A ball joint links two units of a robot. This part closes the socket and keeps the ball in. Ten are needed each year.

Datum: ball centre, z along the socket; the stud leaves towards -z.

- Ball 28 mm, greased. Its round surface ends at the equator, and a slot 12 mm wide, open towards +z, runs through it along the pin; the slot's floor falls at 37° to both sides from a ridge at z = -3.5. A spring and the towed load press the ball towards -z with up to 540 N, reached at full tilt about the pin. With the stud straight, the spring gives 193 N.
- Stud 10 mm across, growing to a neck of 27 mm at z = -17. It must tilt 35° in every direction, and the neck must then meet a solid stop.
- A pin, 4 x 40 mm, crosses the ball's centre and limits twist. This part holds it.
- Socket: 52 mm outside, pilot bore 44.3 mm from z = -2.2 to 0, with a flat face at z = 0. M3 threads on a 37 mm circle at 60°, 120°, 240° and 300° from the pin.
- Pockets 9.3 mm across lie round the pin, out to 21.3 mm from the axis.

The ball pulls against this ring all the time, so the seat comes first. It is a spherical band between 58° and 68° from the stud's axis, with a projected area of 87 mm². The ball's slot leaves 59 mm² of it in touch when the stud is straight, and the spring's 193 N then makes about 3 MPa. At 35° about the pin, the slot and the end of the ball's round surface leave only about 39 mm². At 540 N that is about 14 MPa on average, and more in places, since the load is not shared evenly. PA12 yields near 45 MPa, so the greased seat can bear this for short spells, but it would creep if the robot were parked at full tilt. Powder printing also forms the lugs and the stop in the same piece.

In front of the seat the opening follows the path of the tilting stud and neck. At 35° the neck lies on a solid cone, not on an edge.

A 44 mm spigot centres the ring in the socket. The screw holes are a wide 3.6 mm, so the screws cannot pull it off centre. Their heads sit in 6.5 mm counterbores on 4 mm of material, and each screw carries about 135 N.

Two 9 mm lugs hold the pin in 4.15 mm holes and fit the socket's pockets, so twist passes through the lugs and not the screws. The rim is 52 mm across, flush with the socket.

The model, in FreeCAD:

```python
"""Retainer. About the ball's centre. The whole rim of the socket: a seat for the ball, and a solid cone on which the neck lies at full bend."""

import FreeCAD as App
import Part
from FreeCAD import Vector
from math import atan2, cos, degrees, hypot, radians, sin

LEAD_IN = 0.4
BEND = 35
PRINT_PLAY = 0.3
NECK_D = 27
NECK_END = 43
BALL_X = 60
BALL_D = 28
STUD_D = 10
ROLL_PIN_D, ROLL_PIN_L, ROLL_LUG_D = 4, 40, 9
FLARE_D = 52
FLARE_X = 50
RETAINER_SPIGOT, RETAINER_PCD, RETAINER_SEAT, RETAINER_DEPTH = (44, 2.5), 37, 4, 8.5
RETAINER_HOLE, RETAINER_BORE = 3.6, 6.5  # ISO 273 coarse and DIN 974 for M3, so that the spigot alone locates it
SEAT_BAND, STOP_GAP = (58, 68), 0.5  # degrees from the stud's axis, between which the ball bears; room at the neck's end face and round the stud at full bend


def polar(r, angle):
    return r * cos(radians(angle)), r * sin(radians(angle))


def turned(point, about, angle):
    x, y = point[0] - about[0], point[1] - about[1]
    dx, dy = polar(hypot(x, y), degrees(atan2(y, x)) + angle)
    return about[0] + dx, about[1] + dy


RETAINER_SCREWS = [polar(RETAINER_PCD / 2, angle) for angle in (60, 120, 240, 300)]


def radial(r, angle, z):
    """A place on a cylinder, its z axis pointing outward."""
    x, y = polar(r, angle)
    return App.Placement(Vector(x, y, z), App.Rotation(Vector(0, 0, 1), angle) * App.Rotation(Vector(0, 1, 0), 90))


def turned_part(outline):
    """Revolves an outline of (diameter, z) about z."""
    points = [Vector(d / 2, 0, z) for d, z in outline]
    face = Part.Face(Part.makePolygon(points + points[:1]))
    return face.revolve(Vector(0, 0, 0), Vector(0, 0, 1), 360)


def clear_of(d, depth):
    """The diameter that a round neck sweeps at full bend, so far behind the ball's centre."""
    return (d + 2 * depth * sin(radians(BEND))) / cos(radians(BEND)), -depth


spigot, step = RETAINER_SPIGOT
mouth, neck = BALL_X - FLARE_X, BALL_X - NECK_END - STOP_GAP
(lip_z, lip_r), (band_z, band_r) = (polar(BALL_D / 2, angle) for angle in SEAT_BAND)
corner = turned((neck, NECK_D / 2), (0, 0), BEND)[0]
shelf = (neck - RETAINER_DEPTH * cos(radians(BEND))) / sin(radians(BEND))
throat = BALL_D / sin(radians(SEAT_BAND[1]))

retainer = turned_part([(throat, 0), (spigot - 2 * LEAD_IN, 0), (spigot, -LEAD_IN), (spigot, -step), (FLARE_D, -step), (FLARE_D, -mouth), clear_of(NECK_D, mouth), clear_of(NECK_D, corner),
                        (2 * shelf, -RETAINER_DEPTH), clear_of(STUD_D + 2 * STOP_GAP, RETAINER_DEPTH), (2 * lip_r, -lip_z), (2 * lip_r, -band_z), (2 * band_r, -band_z)])
retainer = retainer.cut(Part.makeSphere(BALL_D / 2 + 0.01))

lugs = []
for angle in (0, 180):  # two lugs carry the roll pin, and key the retainer in the socket
    lug = Part.makeCylinder(ROLL_LUG_D / 2, (ROLL_PIN_L - throat) / 2 + 1)
    lug.Placement = radial(throat / 2, angle, 0)
    lugs.append(lug)
retainer = retainer.multiFuse(lugs).removeSplitter()

holes = [Part.makeCylinder((ROLL_PIN_D + PRINT_PLAY / 2) / 2, FLARE_D, Vector(-FLARE_D / 2, 0, 0), Vector(1, 0, 0))]
for x, y in RETAINER_SCREWS:
    holes.append(Part.makeCylinder(RETAINER_HOLE / 2, 2 * mouth, Vector(x, y, -mouth)))
    holes.append(Part.makeCylinder(RETAINER_BORE / 2, mouth, Vector(x, y, -RETAINER_SEAT - mouth)))
for hole in holes:
    retainer = retainer.cut(hole)

result = retainer
Part.show(result)
```
